Background: a 5.6 kg drone lands on four thin legs, on anything from grass to concrete. Each leg ends in a foot.
- The leg is a carbon tube, 8 mm outside and 6 mm inside, cut square. It meets the ground at 40° from the vertical.
- The foot must keep the tube's sharp edge off the ground and soften the touch.
- A hard landing puts 55 N on one foot.
- It must stay on in flight and over rough grass, yet a crew must be able to replace a worn one by hand, without tools or glue.
- It may land turned to any angle about the leg.
- Outdoors, in sun and cold.
- 800 a year.

A soft cap that grips the tube meets the demand for no tools and no glue. I mould it in silicone, which stays flexible in cold and stands up to sunlight.

The bore is 7.5 mm, so it is stretched by 0.5 mm over the 8 mm leg, and it grips along 15 mm. The foot is 14 mm across and 19 mm long, with a wall of about 3 mm.

Because the leg leans, the foot lands on its lower edge and not on its flat end. That edge has a 6 mm radius. With the 4 mm sole, it leaves about 2.5 mm of rubber between the tube's edge and the ground at 40°. The foot is round, so any angle about the leg is right.

The upper rim is rounded 2 mm so that grass slides past. The shape has no undercut outside, and the soft part pulls off the core pin that forms its bore.

CAD program (OpenSCAD, mm):

```openscad
// Foot.

$fn = 96;

LEG_D = 8;
FOOT_D = 14;
FOOT_L = 19;
FOOT_SOLE = 4;
FOOT_ROUND = 6;
FOOT_EDGE = 2;
FOOT_STRETCH = 0.5;

// quarter arc around c, counterclockwise from angle a
function quarter(c, r, a) =
    let (n = $fn / 4)
    [for (i = [0:n]) c + r * [cos(a + 90 * i / n), sin(a + 90 * i / n)]];

module section() {
    polygon(concat(
        [[0, 0]],
        quarter([FOOT_D / 2 - FOOT_ROUND, FOOT_ROUND], FOOT_ROUND, -90),
        quarter([FOOT_D / 2 - FOOT_EDGE, FOOT_L - FOOT_EDGE], FOOT_EDGE, 0),
        [[0, FOOT_L]]
    ));
}

module foot() {
    difference() {
        rotate_extrude() section();
        translate([0, 0, FOOT_SOLE])
            cylinder(r = (LEG_D - FOOT_STRETCH) / 2, h = FOOT_L);  // stretched over the leg
    }
}

foot();
```
